Under the roof of a toy robot, one part returns all 23 keys and makes their contacts.

- Below it: a flat circuit board, 1.6 mm thick, falling 16 degrees to the rear, with a contact comb under each key.
- Above it: hard key caps on a crowned roof. Their undersides lie about 7 to 13 mm above the board, each at its own tilt.
- Key centres in plan from the pen axis: columns x = 10.7, 25.2, 39.7 in five rows from y = 41.6, 11 mm apart; GO at (25.2, 16.7), arrows 13.2 mm beside and 14.3 mm before and behind it; others at (-22, 8.7), (-36.5, 1.8), (-36.5, 14).
- Each key carries a bought conductive pill, 3.5 x 0.5 mm.
- Stroke about 1 mm, 1 to 2 N.
- Along the board: 2.5 mm holes at (5, 28), (32, 80), (-16.5, 16); a display at x = -42 to 0, from y = 20.8 back; a 25.4 mm collar round the pen axis; the roof's screw bosses, 4.8 mm across, at (45, -6.2), (-45, -6.2) and (45, 32.2), and its 2.4 mm pin at (45, 1).
- 20,000 a year.

A flat board under a crowned roof means that every key needs another height. Silicone makes that free: each dome carries a solid plunger, cut off along the plane of its own cap, so the cap's ribs rest flat on it.

The sheet is 1 mm thick. A dome is 9.4 mm across at its foot, which fits the 11 mm rows. Its sloping skirt is about 0.6 mm thick and gives the spring; the key force is still to be tested. Inside, a stub holds the pill 0.9 mm above the comb, so the stroke ends as the contact closes.

The air under a dome needs a way out. Sealed on the board, the stroke would squeeze it from about 78 to 46 mm³, which adds up to 2.5 N to a key meant for 1 to 2 N. So five straight grooves in the sheet's underside, 2 mm wide and 0.3 mm deep, run from dome to dome and out to an edge. A press in 0.1 s drives 32 mm³ through at most 35 mm of groove, which takes about 50 Pa: under 0.01 N on the key.

Three pegs of 2.8 mm squeeze into the board's 2.5 mm holes and keep the mat in place without glue. The outline leaves out the display, and a 27 mm slot passes the collar.

The mat is pressed in one piece, with the pills laid in the mould so that the silicone cures to them.

CAD program (CadQuery, mm):

```python
"""Key mat. A sheet with a dome for each key. A carbon pill is moulded onto the stub in each dome, and closes the comb under it.

The mat is drawn flat, along the sloping board (the deck): z = 0 is the board's top face, the origin is on the pen axis, and +y runs to the rear."""

import math
import cadquery as cq

WALL = 2.0
RIB_DRAFT = 0.6
SEAM = 26.0
HALF_WIDTH = 63.0
SIDE_R = 660.0
ROWS = [
    (-124, 39.5, 7.0, 45.5, 30.0, 1.5),
    (-102, 44.2, 8.0, 49.5, 32.6, 1.5),
    (-82, 48.6, 8.0, 52.0, 36.3, 2.0),
    (-64, 51.8, 5.8, 53.5, 41.3, 2.8),
    (-50, 53.2, 3.0, 53.3, 45.0, 4.0),
    (-42, 56.4, 2.6, 52.5, 47.2, 5.0),
    (-20, 67.2, 1.8, 50.8, 47.0, 7.0),
    (-8, 70.0, 1.2, 50.5, 46.5, 7.6),
    (4, 70.2, 2.0, 50.5, 46.0, 8.0),
    (20, 68.6, 4.3, 50.8, 44.8, 8.0),
    (43, 64.0, 6.6, 50.8, 43.2, 7.2),
    (65, 57.6, 6.8, 50.5, 41.0, 6.2),
    (87, 49.3, 6.0, 51.5, 37.0, 3.0),
    (104, 42.0, 5.0, 51.0, 32.0, 1.5),
]
SINK = 1.3
KNOB_FLANGE = 25.4
KEY_FLANGE = 1.0
EAR_AT = -45.0
EAR_R = 8.0
PILL_D, PILL_T, PILL_GAP = 3.5, 0.5, 0.9
KEY_SIZES = {"Number key": (10.5, 7.8), "Arrow key": (10.0, 10.0), "Go key": (10.5, 10.5), "Menu key": (14.0, 10.5), "Scroll key": (11.0, 10.5)}
BLOCK_AT, BLOCK_PITCH, GO_AT, CROSS = (25.2, 41.6), (14.5, 11.0), (25.2, 16.7), (13.2, 14.3)
KEYS = [  # piece, x, y
    *(("Number key", BLOCK_AT[0] + c * BLOCK_PITCH[0], BLOCK_AT[1] + r * BLOCK_PITCH[1]) for r in range(5) for c in (1, 0, -1)),
    *(("Arrow key", GO_AT[0] + a * CROSS[0], GO_AT[1] + b * CROSS[1]) for a, b in ((0, -1), (0, 1), (1, 0), (-1, 0))),
    ("Go key", *GO_AT), ("Menu key", -22.0, 8.7), ("Scroll key", -36.5, 1.8), ("Scroll key", -36.5, 14.0)]
BOARD_T, DECK_Z, DECK_TILT = 1.6, 58.3, 16.0  # the roof board's top face
DECK = cq.Plane((0, 0, DECK_Z), (1, 0, 0), (0, math.sin(math.radians(DECK_TILT)), math.cos(math.radians(DECK_TILT))))
COLLAR_NOTCH, NOTCH_V = KNOB_FLANGE + 1.6, 0.5  # in board and mat, which pass over the collar's flange
MAT_T, MAT_PEGS = 1.0, [(5.0, 28.0), (32.0, 80.0), (-16.5, 16.0)]  # along the deck
PEG_HOLE = 2.5
AIR_W, AIR_DEEP = 2.0, 0.3  # grooves under the mat, which let the air out of the domes
AIR_GROOVES = [(11.0, 14.0, 92.0), (25.0, 0.0, 92.0), (38.5, 14.0, 92.0), (-22.0, 6.0, 19.6), (-36.0, 0.0, 19.6)]  # x, y from the front dome to past the mat's edge, along the deck


def post(d, root, tip):
    """A drafted round peg, d across at its tip."""
    high = abs(tip - root)
    return cq.Solid.makeCone(d / 2 + high * math.tan(math.radians(RIB_DRAFT)), d / 2, high,
                             cq.Vector(0, 0, root), cq.Vector(0, 0, tip - root))


def about(middle, size):
    return (middle - size / 2, middle + size / 2)


def polar(r, degrees):
    return (r * math.cos(math.radians(degrees)), r * math.sin(math.radians(degrees)))


def turned(points):
    """A round piece, from its half section (r, z)."""
    return cq.Workplane("XZ").polyline(points).close().revolve(360, (0, 0, 0), (0, 1, 0))


def row_at(y):
    """The row at y, on curves that pass through ROWS and never overshoot them."""
    rates = [[(v - u) / (b[0] - a[0]) for u, v in zip(a, b)] for a, b in zip(ROWS, ROWS[1:])]
    slopes = [rates[0], *([2 * p * q / (p + q) if p * q > 0 else 0 for p, q in zip(a, b)] for a, b in zip(rates, rates[1:])), rates[-1]]
    k = min(max(sum(r[0] <= y for r in ROWS) - 1, 0), len(ROWS) - 2)
    h = ROWS[k + 1][0] - ROWS[k][0]
    t = (y - ROWS[k][0]) / h
    return [(1 + 2 * t) * (1 - t) ** 2 * a + t * (1 - t) ** 2 * h * p + t * t * (3 - 2 * t) * b + t * t * (t - 1) * h * q
            for a, b, p, q in zip(ROWS[k], ROWS[k + 1], slopes[k], slopes[k + 1])]


def pole_curve(poles):
    """The cubic B-spline with these poles and evenly spaced knots, drawn through its points at the knots."""
    poles = [cq.Vector(*p) for p in poles]
    spans = len(poles) - 3
    knots = [0, 0, 0, *range(spans + 1), spans, spans, spans]
    points = []
    for t in range(spans):
        near = poles[t:t + 4]
        for level in (1, 2, 3):
            for j in range(3, level - 1, -1):
                low, high = knots[t + j], knots[t + j + 4 - level]
                share = (t - low) / (high - low)
                near[j] = near[j - 1] * (1 - share) + near[j] * share
        points.append(near[3])
    points.append(poles[-1])
    ends = [(poles[1] - poles[0]) * 3, (poles[-1] - poles[-2]) * 3]
    return cq.Edge.makeSpline(points, tangents=ends, parameters=[float(t) for t in range(spans + 1)], scale=False)


def cross_section(y, inset, sink):
    """The shell's outline across y, `inset` inside the skin: door, waist, side window, roof edge, crown."""
    _, top, fall, edge, waist, step = row_at(y)
    slope = row_at(y + 0.5)[1] - row_at(y - 0.5)[1]
    drop = sink * min(max((y + 16) / 10, 0), 1)
    top -= inset * math.hypot(1, slope) + drop
    side = HALF_WIDTH - SIDE_R + math.sqrt(SIDE_R**2 - y**2) - inset
    edge, waist = edge - 0.9 * inset, waist - 0.7 * inset - 0.4 * drop
    crown = lambda x: (x, top - fall * (x / 50) ** 2)
    door, glass, sill = waist - SEAM, crown(edge)[1] - waist, side - step
    near = min(5 / glass, 0.45)
    half = [(side + 0.15, SEAM - 5), (side - 0.05, SEAM + 0.2 * door), (side - 0.2 * step, waist - 0.35 * door),
            (side - 0.8 * step, waist - 0.08 * door), (sill, waist + 0.12 * glass), (edge + near * (sill - edge), waist + (1 - near) * glass),
            crown(edge), crown(edge - 5), crown(32), crown(16)]
    poles = [(x, y, z) for x, z in [*half, crown(0), *((-x, z) for x, z in half[::-1])]]
    return cq.Wire.assembleEdges([pole_curve(poles), cq.Edge.makeLine(cq.Vector(*poles[-1]), cq.Vector(*poles[0]))])


def hull(inset=0.0, sink=0.0):
    """Bonnet, screen, roof and sides as one loft, which runs past nose and tail."""
    return cq.Solid.makeLoft([cross_section(y, inset, sink) for y in range(ROWS[0][0], ROWS[-1][0] + 1, 6)])


def roof_at(x, y, skin):
    """The point and the normal of a loft's top face."""
    line = cq.Edge.makeLine(cq.Vector(x, y, 100), cq.Vector(x, y, 30))
    point = sorted((v.Center() for v in line.split(skin).Vertices()), key=lambda p: p.z)[1]
    normal = skin.normalAt(point)
    return point, normal * math.copysign(1, normal.z)


def key_seats():
    """Each key's seat: the top of its flange, square to the ceiling and just under it, as a point and a normal."""
    seats = []
    ceiling = max(hull(WALL, SINK).Faces(), key=lambda face: face.Area())
    for kind, x, y in KEYS:
        _, normal = roof_at(x, y, ceiling)
        point, normal = roof_at(x - WALL * normal.x, y - WALL * normal.y, ceiling)
        reach = KEY_SIZES[kind][1] / 2 + KEY_FLANGE
        sag = 0.02
        if kind in ("Menu key", "Arrow key"):
            sag = max((point - roof_at(point.x, v, ceiling)[0]).dot(normal) for v in about(point.y, 2 * reach))
        if kind == "Arrow key":
            x, y = polar(EAR_R + 0.5, EAR_AT)
            sag = max(sag, (point - roof_at(point.x + x, point.y + y, ceiling)[0]).dot(normal))
        seats.append((point - normal * (sag + 0.03), normal))
    return seats


mat = (
    cq.Workplane()
    .polyline([(41.5, -5), (41.5, 6), (45.5, 9), (45.5, 26), (41.5, 29), (41.5, 35), (45.5, 37), (45.5, 91), (3, 91), (3, 18.6), (-42, 18.6), (-42, -5)])
    .close()
    .extrude(MAT_T)
    .edges("|Z")
    .fillet(1.0)
)
collar_notch = cq.Workplane().center(0, NOTCH_V - 10).slot2D(20 + COLLAR_NOTCH, COLLAR_NOTCH, 90).extrude(MAT_T)
mat = mat.cut(collar_notch)

peg = post(PEG_HOLE + 0.3, 0, -BOARD_T)
for u, v in MAT_PEGS:
    mat = mat.union(cq.Workplane(obj=peg.moved(cq.Location(cq.Vector(u, v, 0)))))

hollow = turned([(0, PILL_GAP + PILL_T), (PILL_D / 2, PILL_GAP + PILL_T), (PILL_D / 2 + 0.05, 2.2), (2.7, 2.2), (4, 0.8), (4.05, -0.1), (0, -0.1)])
for seat, normal in key_seats():
    # the dome's place (u, v) on the deck, and the height of the plunger's top
    top = DECK.toLocalCoords(seat - normal * KEY_FLANGE)
    u, v, high = top.toTuple()
    cap = cq.Plane(origin=top, normal=DECK.toLocalCoords(DECK.origin + normal))
    dome = (
        turned([(0, 0.5), (4.7, 0.5), (4.7, MAT_T), (2.8, 3), (2.5, high + 1), (0, high + 1)])
        .translate((u, v, 0))
        .cut(cq.Workplane(cap).rect(20, 20).extrude(10))
    )
    mat = mat.union(dome).cut(hollow.translate((u, v, 0)))

# air grooves, from dome to dome and out to the rear; they pass clear of the pegs
for u, front, rear in AIR_GROOVES:
    mat = mat.cut(cq.Workplane().box(AIR_W, rear - front, 2 * AIR_DEEP).translate((u, (front + rear) / 2, 0)))

result = mat
```
